The whole front of a hospital robot gives way when touched. This part is the outer frame of that moving nose. Datum: midway between the drive wheels, on the floor; forward is −y.

- It moves 2.5 mm to the rear, then must rest on a steel plate whose front face is at y −281.5 and which is 2 mm thick. Knock: 150 N.
- Behind that plate, two flat straps at x ±120 hold it, with screws at z 78 and z 250. The plate has 11 mm holes there.
- Side covers end at y −195. Their section is 500 mm wide, from z 39 to z 278, with 40 mm rolls.
- A separate front panel fills z 102 to z 237 and wraps both corners to y −224.
- The body's top plate, 452 mm wide, lies sunk under the rim: its upper face is at z 273 and its front edge at y −277, with foam tape 1.2 mm high just behind that edge. The nose must pass over both. The side covers' rim ends 35 mm inside their outer faces.
- An infrared receiver looks out at x 0, z 261.5, through a lens of 8.6 by 4.6 mm that stays still.
- 600 a year; wiped daily.

The shape curves in two directions and needs posts inside, so it is moulded in PC-ABS with 3 mm walls and a 2 mm rim over the top plate. The mould opens along y, the direction in which the nose also moves, and roof and floor lean 0.6° for it.

Its rear edge lies at y −198.3. That leaves 3.3 mm to the side covers, so the 2.5 mm of travel never closes the seam.

Four 8 mm bosses with 2.8 mm pilot holes pass through the steel plate and end level with its rear face, where the straps are screwed on. Eight more posts end at y −284, exactly 2.5 mm ahead of the plate. They spread a knock over top and bottom, so it does not reach the screws.

The receiver's opening is 10 by 6 mm, 0.7 mm clear of the lens all round, and bevelled outward for a wider view. Strips at the sides, about 26 mm wide inside and 18 mm at the bevelled skin, join top and bottom round the panel.

CAD program (build123d, mm):

```python
"""Front cap."""

import functools
import math
from build123d import *

SIDES = (1, -1)


def tan(degrees):
    return math.tan(math.radians(degrees))


def paired(*points):
    """Each point and its mirror image in x."""
    return [(s * x, *rest) for x, *rest in points for s in SIDES]


HALF_W, HALF_L = 250, 305
SKIRT_Z, BODY_TOP = 39, 278
ROLL_R, ROLL_LOW, ROLL_HIGH = 40, 63, 248  # the skin rolls in below and above its upright wall
RIM_R, RIM_W, RIM_T = 6, 35, 2  # the rim round the sunken top plate
BOW_R = 2600  # crown of the nose in plan
FRONT_CORNER = 62
FRONT_SEAM = 195
SEAM_GAP = 0.8
WALL = 3
SIDE_DRAFT, DRAFT, CORE_DRAFT = 1, 0.6, 1.1  # degrees, on the mouldings
SHUT_OFF, SKIRT_IN = 3, 9  # the inner edges of rim and skirt lean by so many degrees, for the mould's halves to shut along them; the skirt's lies so far inside the wall
PANEL_LOW, PANEL_HIGH, PANEL_END, PANEL_R, PANEL_GAP = 102, 237, 224, 22, 0.8
BEVEL_DEEP = 2.4
PANEL_BEVEL = (14, 4.5, 8)  # widths of the bevel below, above and at the ends
PANEL_EDGE = ((0, WALL + 1), (0, BEVEL_DEEP), (0.9, 1.1), (2.4, 0.25), (4.5, -0.3))  # its rounded edge: (inward, depth)
BUMPER_TRAVEL = 2.5  # the whole nose is the bumper: cap and panel float as one, until their posts and ribs meet the nose plate
NOSE_EDGE = FRONT_SEAM + SEAM_GAP + BUMPER_TRAVEL  # the seam behind the nose is wider by its travel
STRAP_X = 120
EYE_Z, EYE_W, EYE_H, EYE_BEVEL = 261.5, 10, 6, 1.5  # infrared eye in the front shoulder
BOSS_D, PILOT_D = 8, 2.8  # for 3.5 mm tapping screws
CAP_BOSS_Z, PANEL_BOSS_Z = (78, 250), (125, 215)  # the panel's bosses guide the nose
FRONT_BOSSES, PANEL_BOSSES = (paired(*[(STRAP_X, z) for z in heights]) for heights in (CAP_BOSS_Z, PANEL_BOSS_Z))
CAP_POSTS = paired((98, CAP_BOSS_Z[0]), (180, CAP_BOSS_Z[0]), (50, CAP_BOSS_Z[1]), (175, CAP_BOSS_Z[1]))  # they carry a knock on the cap
PLATE_T = 2
END_Y = 281.5
MIN = (Align.CENTER, Align.CENTER, Align.MIN)
UP = (0, 0, 1)
DOWN = (0, 0, -1)
AHEAD = (0, -1, 0)


def facing(way, *points):
    """Places at the points, their z along `way`."""
    return [Plane(p, z_dir=way).location for p in points]


def upright(points, y):
    return [(x, y, z) for x, z in points]


def end_plan(half_w, end, seam, corner, draft, inset=0, crown=BOW_R):
    """Plan of an end cap, carried on well past its seam."""
    with BuildSketch() as plan:
        side = [(half_w - inset - (y - seam) * tan(draft), -y) for y in (seam - 2 * ROLL_R, end - inset + bool(crown))]
        Polygon(*side[::-1], *[(-x, y) for x, y in side], align=None)
        if crown:
            with Locations((0, crown - end)):
                Circle(crown - inset, mode=Mode.INTERSECT)
        fillet([v for v in plan.vertices() if v.Y < -seam and abs(v.X) > 1], corner - inset)
    return plan.sketch


def nose_plan(inset=0):
    return end_plan(HALF_W, HALF_L, FRONT_SEAM, FRONT_CORNER, SIDE_DRAFT, inset)


def drafted(z, seam, way, inset=0):
    """The plane through height z at the seam that leans toward the cap's end: a roof (way 1) or a floor (way -1), or its inner face."""
    under = inset - 0.4 if inset else 0  # the wall thickens toward the end
    return Plane((0, -seam, z - way * under), x_dir=(1, 0, 0), z_dir=(0, -way * tan(CORE_DRAFT if inset else DRAFT), 1))


def bosses(points, y, inside):
    """Cored screw bosses that run from the face y to the wall of `inside`."""
    reach = 26
    with BuildPart() as posts:
        with Locations(*facing(AHEAD, *upright(points, -y))):
            Cone(BOSS_D / 2, BOSS_D / 2 + reach * tan(DRAFT), reach, align=MIN)
            Cone(PILOT_D / 2, PILOT_D / 2 - reach * tan(DRAFT), reach, align=MIN, mode=Mode.SUBTRACT)
        add(inside, mode=Mode.INTERSECT)
    return posts.part


@functools.cache
def body_end(seam, corner, inset=0):
    """One end of the body as a solid; with an inset, the room inside it."""
    plan = end_plan(HALF_W, HALF_L, seam, corner, SIDE_DRAFT, inset)
    with BuildPart() as end:
        extrude(Plane.XY.offset(ROLL_LOW - ROLL_R + inset) * plan, ROLL_HIGH - ROLL_LOW + 2 * (ROLL_R - inset))
        back = end.faces().sort_by(Axis.Y)[-1].edges()
        levels = end.edges().group_by(Axis.Z)
        fillet([e for e in levels[0] + levels[-1] if e not in back], ROLL_R - inset)
        split(bisect_by=Plane.XZ.offset(seam + SEAM_GAP), keep=Keep.TOP)
        split(bisect_by=drafted(BODY_TOP - (RIM_T if inset else 0), seam, 1), keep=Keep.BOTTOM)
        fillet([e for e in end.faces().sort_by(Axis.Z)[-1].edges() if e.center().Y < -seam - 1], RIM_R - inset)
        split(bisect_by=drafted(SKIRT_Z, seam, -1), keep=Keep.TOP)
    return end.part


@functools.cache
def body_room(seam, corner):
    """The room inside a body cap, carried on through its two openings: the rim's, in which the top plate shows, and the skirt's."""
    with BuildPart() as room:
        for z, inset, way in ((ROLL_HIGH, RIM_W, UP), (ROLL_LOW, SKIRT_IN, DOWN)):
            extrude(Plane.XY.offset(z) * end_plan(HALF_W, HALF_L, seam, corner, SHUT_OFF, inset), 2 * ROLL_R, dir=way)
        split(bisect_by=Plane.XZ.offset(seam + SEAM_GAP), keep=Keep.TOP)
        add(body_end(seam, corner, WALL))
    return room.part


@functools.cache
def nose_line():
    return Wire(nose_plan().edges().sort_by(Axis.Y)[:-1])


def on_nose(run, z, depth):
    """The point that lies `run` along the nose from its middle, at height z, `depth` under the skin."""
    line = nose_line()
    way = 1 if (line @ 1).X > 0 else -1
    u = 0.5 + way * run / line.length
    return line @ u + Vector(0, 0, way).cross(line % u) * depth + Vector(0, 0, z)


def nose_outline(low, high, half, r, depth):
    """A rounded rectangle wrapped round the nose."""
    edges, quarter = [], [(math.sin(k * math.pi / 16), math.cos(k * math.pi / 16)) for k in range(9)]
    for s, z, other in ((1, low, high), (-1, high, low)):
        edges.append(Edge.make_spline([on_nose(s * (half - r) * k / 40, z, depth) for k in range(-40, 41)]))
        edges.append(Edge.make_spline([on_nose(s * (half - r + r * a), z + s * r * (1 - b), depth) for a, b in quarter]))
        edges.append(Edge.make_line(on_nose(s * half, z + s * r, depth), on_nose(s * half, other - s * r, depth)))
        edges.append(Edge.make_spline([on_nose(s * (half - r + r * b), other - s * r * (1 - a), depth) for a, b in quarter]))
    return Wire(edges)


def nose_groove(low, high, half, r, bevel, edge):
    """A ring that parts the nose's wall: bevelled outside, and inside shaped by `edge`."""
    past = 1.25  # the bevel runs on past the skin
    under, over, ends = (w * past for w in bevel)
    outer = [nose_outline(low - under, high + over, half + ends, r + min(ends, (under + over) / 2), BEVEL_DEEP * (1 - past))]
    outer += [nose_outline(low, high, half, r, depth) for depth in (BEVEL_DEEP, WALL + 1)]
    inner = [nose_outline(low + step, high - step, half - step, r - step, depth) for step, depth in edge]
    straight = [inner[-1], *outer, *inner[:2]]
    faces = [f for pair in zip(straight, straight[1:]) for f in Shell.make_loft(pair, ruled=True).faces()]
    return Solid(Shell(faces + (Shell.make_loft(inner[1:]).faces() if len(inner) > 2 else [])))


@functools.cache
def nose_walls():
    """The nose's wall, parted by the groove: the cap's share and the panel's."""
    half = nose_line().length / 2 - (PANEL_END - FRONT_SEAM + 2 * ROLL_R)
    edge = [(PANEL_GAP + step, depth) for step, depth in PANEL_EDGE]
    with BuildPart() as wall:
        add(body_end(FRONT_SEAM, FRONT_CORNER))
        add(body_room(FRONT_SEAM, FRONT_CORNER), mode=Mode.SUBTRACT)
        add(nose_groove(PANEL_LOW, PANEL_HIGH, half, PANEL_R, PANEL_BEVEL, edge), mode=Mode.SUBTRACT)
    return sorted(wall.solids(), key=lambda s: s.bounding_box().min.Z)


def eye_opening(z, skin):
    """The bevelled oval that an infrared eye looks through; the skin lies at y = -skin."""
    with BuildPart() as opening:
        for depth, more in ((-2 * EYE_BEVEL, 3 * EYE_BEVEL), (EYE_BEVEL, 0), (2 * WALL, 0)):
            with BuildSketch(Plane.XZ.offset(skin - depth)), Locations((0, z)):
                SlotOverall(EYE_W + 2 * more, EYE_H + 2 * more)
        loft(ruled=True)
    return opening.part


inside = body_end(FRONT_SEAM, FRONT_CORNER, WALL - 0.5)
with BuildPart() as cap:
    add(nose_walls()[0])
    split(bisect_by=Plane.XZ.offset(NOSE_EDGE), keep=Keep.TOP)
    add([bosses(FRONT_BOSSES, END_Y - PLATE_T, inside), bosses(CAP_POSTS, END_Y + BUMPER_TRAVEL, inside)])
    add(eye_opening(EYE_Z, HALF_L - ROLL_R + math.sqrt(ROLL_R**2 - (EYE_Z - ROLL_HIGH) ** 2)), mode=Mode.SUBTRACT)

result = cap.part
```
